- Takes the turn of a door-mounted lever from a long shaft, 90° each way, and moves a rack 23.6 mm each way.
- Datum: switch axis; z from the mounting plate.
- Shaft: 8 mm square bar, its end at z 61.3. It must not slip out or wobble, since its far end, 500 mm away, has to be found by the closing door.
- Rack: module 2, 25°, 5 thick from z 77.5, pitch line 15 below the axis. At each end of travel it stops against this piece at radius 9.65.
- Bearings: 16 mm hole, z 61–70; 19.2 mm hole in a cover, z 91.5–97.
- M5 set screw from below at z 87.2.
- Loads: 20 N m, or 1.33 kN at the teeth; 200 N outward along the shaft.
- Yearly number: 10,000.

Journal, teeth, thrust collar and hub on one axis would mean long machining from bar. Metal injection moulding gives them in one shot.

Half a turn in all uses only part of a gear, so nine teeth of fifteen remain. At 1.33 kN a tooth sees about 1,330/(5 × 2 × 0.32) = 416 MPa, which calls for toughened alloy steel. The teeth are 5.6 thick and cover the rack's 5.

The socket is moulded undersize and then broached parallel to 8.1 over 22.5 mm. With draft left in, the shaft would wobble. Behind it the journal is hollow, 12 inside, and the shaft's end passes through.

On the toothed side a collar keeps two rounded corners, which reach 11 mm from the axis. They cannot pass the cover's hole, so they take the outward pull. The M5 set screw has its thread in the wall below the socket.

CAD program (FreeCAD, mm):

```python
"""Selector. Journal, toothed sector, thrust collar and hub. The shaft's socket is broached parallel."""

import FreeCAD as App
import Part
from FreeCAD import Vector
from math import acos, cos, degrees, radians, sin, sqrt, tan

DRAFT, WALL = 0.5, 2.5
SLOPE = tan(radians(DRAFT))
DEPTH = 75.5
GEARBOX_D = 18.5
HUB_D = 19.3
HUB_H = 6
TROUGH_FLOOR = 61
MODULE, TEETH, PRESSURE, BACKLASH = 2, 15, radians(25), 0.1
PITCH_R = MODULE * TEETH / 2
TRAY_T = 2
GEAR_T = 5.6
JOURNAL_D = 16
COLLAR_AF = 19.4
SLIDER_Z = DEPTH + TRAY_T
SET_SCREW_Z = SLIDER_Z + GEAR_T + 4.1
SHAFT = 8
SQUARE = SHAFT + 0.1


def spoke(r, angle):
    return Vector(r * cos(radians(angle)), r * sin(radians(angle)), 0)


def loft(lower, z0, upper, z1):
    """Ruled solid between two plans, placed at z0 and z1."""
    return Part.makeLoft([lower.translated(Vector(0, 0, z0)), upper.translated(Vector(0, 0, z1))], True, True)


def rounded_square(w, r):
    edges = []
    for a in (0, 90, 180, 270):
        centre = spoke((w / 2 - r) * sqrt(2), a + 45)
        following = spoke((w / 2 - r) * sqrt(2), a + 135)
        start, middle, end = [centre + spoke(r, a + turn) for turn in (0, 45, 90)]
        edges.append(Part.Arc(start, middle, end).toShape())
        edges.append(Part.LineSegment(end, following + spoke(r, a + 90)).toShape())
    return Part.Wire(edges)


def block(w, z0, z1, r):
    """Drafted pad or pocket, w square at z0."""
    inset = abs(z1 - z0) * SLOPE
    return loft(rounded_square(w, r), z0, rounded_square(w - 2 * inset, r - inset), z1)


def round_boss(d, z0, z1):
    """Drafted boss or cored hole, d across at z0."""
    h = abs(z1 - z0)
    return Part.makeCone(d / 2, d / 2 - h * SLOPE, h, Vector(0, 0, z0), Vector(0, 0, z1 - z0))


def set_screw_hole(z):
    """M5, from below."""
    return Part.makeCylinder(2.5, 2 * SHAFT, Vector(0, -2 * SHAFT, z), Vector(0, 1, 0))


def gear_plan(inset):
    """Involute teeth, moved in by inset."""
    base, tip, root = PITCH_R * cos(PRESSURE), PITCH_R + MODULE - inset, PITCH_R - 1.25 * MODULE - inset
    involute = lambda r: degrees(tan(acos(base / r)) - acos(base / r))
    half = lambda r: 90 / TEETH - degrees(BACKLASH / 2 / PITCH_R + inset / base) + involute(PITCH_R) - involute(r)
    teeth = []
    for a in [360 / TEETH * k - 90 for k in range(TEETH)]:
        rising = [spoke(r, a - half(r)) for r in (base, PITCH_R, tip)]
        falling = [spoke(r, a + half(r)) for r in (tip, PITCH_R, base)]
        root_end = spoke(root, a + half(base))
        teeth += [
            Part.LineSegment(spoke(root, a - half(base)), rising[0]).toShape(),
            Part.Arc(*rising).toShape(),
            Part.LineSegment(rising[-1], falling[0]).toShape(),
            Part.Arc(*falling).toShape(),
            Part.LineSegment(falling[-1], root_end).toShape(),
            Part.LineSegment(root_end, spoke(root, a + 360 / TEETH - half(base))).toShape(),
        ]
    return Part.Wire(teeth)


machined = True

front, collar = DEPTH + GEARBOX_D + HUB_H, DEPTH + GEARBOX_D - WALL - 0.3

selector = loft(gear_plan(0), SLIDER_Z, gear_plan(GEAR_T * SLOPE), SLIDER_Z + GEAR_T)
selector = selector.fuse(block(COLLAR_AF, SLIDER_Z + GEAR_T, collar, 6.5))

# nine teeth are left
corners = [Vector(0, 0, 0)] + [spoke(4 * PITCH_R, 90 + k * 360 / TEETH) for k in (-3, 0, 3)]
bare = Part.makePolygon(corners + corners[:1])
# moving the plan along y draws both sides of the sector in by the draft
shift = (collar - SLIDER_Z) * SLOPE / sin(radians(3 * 360 / TEETH))
selector = selector.cut(loft(bare.translated(Vector(0, shift, 0)), SLIDER_Z, bare, collar))

selector = selector.fuse(round_boss(HUB_D, SLIDER_Z, front))
selector = selector.fuse(round_boss(JOURNAL_D, SLIDER_Z, TROUGH_FLOOR + 0.3)).removeSplitter()
selector = selector.cut(round_boss(JOURNAL_D - 4, TROUGH_FLOOR, SLIDER_Z))
selector = selector.cut(block(SHAFT - 0.1, SLIDER_Z, front, 0.3))
if machined:
    socket = Part.makeBox(SQUARE, SQUARE, 2 * (front - SLIDER_Z), Vector(-SQUARE / 2, -SQUARE / 2, SLIDER_Z))
    selector = selector.cut(socket)
    selector = selector.cut(set_screw_hole(SET_SCREW_Z))

result = selector.removeSplitter()
Part.show(result)
```
